A ball joint links the rod of a press to its ram. A flanged retainer holds the ball down, and this part sets how far down the retainer goes. Each joint may take two of them, 120 a year.
1. It lies between the ram's flat face and the retainer's flange, 116 mm across, in a recess of 117 mm.
2. The retainer's 75.9 mm spigot passes through the middle.
3. Eight M10 screws pass on a 94 mm circle, 45 degrees apart: four clamp, four jack the retainer up.
4. The gap is nominally 2 mm. The ball needs 0.1 mm of play, on each press and again after wear.
5. It must come out with the rod still in place.
6. It carries the clamping force only, in oil.

Play of 0.1 mm cannot be had from the sum of several parts' tolerances, so this is the piece that gets fitted. It is a flat half ring of DC01, laser-cut and then ground, nominally to 2 mm. As the ball wears, the pair is ground thinner and the joint is tight again.

A whole ring would be trapped round the rod. Two halves slide out sideways once the retainer is jacked up and the screws are clear. The ram hangs on the ball by this retainer alone, so it must be propped from the table before the clamping screws are loosened, or it drops.

The bore is 77 mm, clear of the spigot, and the outside 114 mm, inside both flange and recess. Each half has four 11 mm holes. The split lies midway between two screws, so no hole is cut open, and each half stops 0.5 mm short of the middle so that the two never butt.

The model, in FreeCAD:

```python
"""Retainer spacer. Half of the ring that the retainer is bolted down on. The pair is ground to leave the ball 0.1 of play, and ground thinner as it wears."""

import math

import FreeCAD as App
import Part
from FreeCAD import Vector

SEAT_D = 76
RETAINER_D = 116
RETAINER_CIRCLE = 94
SPACER_T = 2


def polar(r, degrees):
    return r * math.cos(math.radians(degrees)), r * math.sin(math.radians(degrees))


def ring(bore, d, h):
    return Part.makeCylinder(d / 2, h).cut(Part.makeCylinder(bore / 2, h))


SPACER_SPLIT = 22.5  # half way between two screws

spacer = ring(SEAT_D + 1, RETAINER_D - 2, SPACER_T)
spacer = spacer.cut(Part.makeBox(2 * RETAINER_D, RETAINER_D + 0.5, SPACER_T, Vector(-RETAINER_D, -RETAINER_D, 0)))
for k in range(4):
    x, y = polar(RETAINER_CIRCLE / 2, SPACER_SPLIT + 45 * k)
    spacer = spacer.cut(Part.makeCylinder(11 / 2, SPACER_T, Vector(x, y, 0)))

result = spacer
Part.show(result)
```
